Grease thrown off a bevel pinion must not reach the control board above it or the supply leads beside it. We want a simple guard, 300 a year, that stays put under vibration; nothing else loads it.

Heights are from the bay's floor, sides from the crawler's centre plane, lengths aft from the wheel axle.

- The pinion is 25.2 in diameter. Its axis is at height 18 and side 43, and it lies from 15 to 30 aft. It turns at 126 rpm.
- The board's underside is at height 35, and its edge at 43.
- The supply converter's side is at 19.
- The bay's side wall is at 45. From the floor up to height 45 it is open toward the gear.
- A board spacer ends 6.8 ahead of the axle, and a raised pad begins 29.5 behind it.

The floor can take M3 threads. The guard goes in from above before the board.

A wall between pinion and leads and a roof between pinion and board are enough, so the guard is a Z of 1 mm sheet, laser-cut and bent twice. 5052 takes the 1 mm inside radius without cracking.

The wall's outer face is at 29.5 from the centre plane. The pinion reaches in to 30.4, which leaves 0.9. The roof's underside is at height 31.3, 0.7 above the pinion, and its top at 32.3 stays 2.7 below the board. It runs out to 44.5, which is 1.5 past the board's edge and still passes the bay's wall above the opening as the guard goes in. The pinion's outer part stands in the opening, beyond the roof. But at 126 rpm its grease leaves at 0.17 m/s and rises 1.4 at most, too little to get over the roof.

The foot turns inward, away from the gear, and ends at 19.5, half a millimetre from the converter. Two M3 screws with thread lock, 20 apart, hold it where a driver reaches them from above.

At 33 long, the guard fills the gap between spacer and pad with at least 1 mm free at each end. It covers nearly the whole pinion, and the pad limits it aft.

The part in build123d (millimetres):

```python
"""Gear guard. Keeps the grease of a rear bevel pair off the control board and the supply leads; z = 0 is the bay's floor, x = 0 the crawler's centre plane, and y = 0 the guard's middle, 12 aft of the wheel axle."""

from build123d import *

LEFT = (1, 0, 0)
AFT = (0, 1, 0)
UP = (0, 0, 1)
GUARD_L = 33
GUARD_T = 1
GUARD_X = 29.5
GUARD_H = 32.3
GUARD_FLANGES = (10, 15)
GUARD_HOLES = [(23, y) for y in (-10, 10)]


def at_y(y):
    """Sketch plane with axes x and z; it extrudes forward."""
    return Plane.XZ.offset(-y)


def place(point, way, x_dir=None):
    """A place whose z axis points along way."""
    return Location(Plane(point, x_dir or (LEFT if abs(way[0]) < 0.5 else AFT), way))


def outline(*corners, mode=Mode.ADD):
    """A polygon; a third number rounds that corner."""
    points = [c[:2] for c in corners]
    if sum(a[0] * b[1] - a[1] * b[0] for a, b in zip(points, points[1:] + points[:1])) < 0:
        points.reverse()
    with BuildSketch(mode=Mode.PRIVATE) as shape:
        Polygon(*points, align=None)
        for u, v, r in (c for c in corners if len(c) == 3):
            fillet(shape.vertices().sort_by_distance((u, v, 0))[0], r)
    add(shape.sketch, mode=mode)


def turn(*rows):
    """Revolves rows of (diameter, z) about z; a third number chamfers that corner."""
    corners, points = [Vector(row[0] / 2, row[1]) for row in rows], []
    for k, (row, here) in enumerate(zip(rows, corners)):
        beside = (corners[k - 1], corners[(k + 1) % len(rows)])
        points += [here + (other - here).normalized() * row[2] for other in beside] if len(row) == 3 else [here]
    with BuildSketch(Plane.XZ, mode=Mode.PRIVATE) as half:
        outline(*[(p.X, p.Y) for p in points])
    revolve(half.sketch, Axis.Z)


def sink(points, way, *rows):
    """Round holes of rows (diameter, depth) in the face that looks along way."""
    with BuildPart(mode=Mode.PRIVATE) as tool:
        turn((0, 0), *[(d, -depth) for d, depth in rows], *([(0, -rows[-1][1])] if rows[-1][0] else []))
    with Locations(*[place(p, way) for p in points]):
        add(tool.part, mode=Mode.SUBTRACT)


def drill(points, way, d, depth):
    sink(points, way, (d, 0), (d, depth))


foot, brim, inside = GUARD_X - GUARD_FLANGES[0], GUARD_X + GUARD_FLANGES[1], GUARD_X - GUARD_T
with BuildPart() as guard:
    with BuildSketch(at_y(0)):
        outline((foot, 0), (GUARD_X, 0, 2 * GUARD_T), (GUARD_X, GUARD_H - GUARD_T, GUARD_T), (brim, GUARD_H - GUARD_T), (brim, GUARD_H),
                (inside, GUARD_H, 2 * GUARD_T), (inside, GUARD_T, GUARD_T), (foot, GUARD_T))
    extrude(amount=GUARD_L / 2, both=True)
    drill([(x, y, GUARD_T) for x, y in GUARD_HOLES], UP, 3.4, GUARD_T)

result = guard.part
```
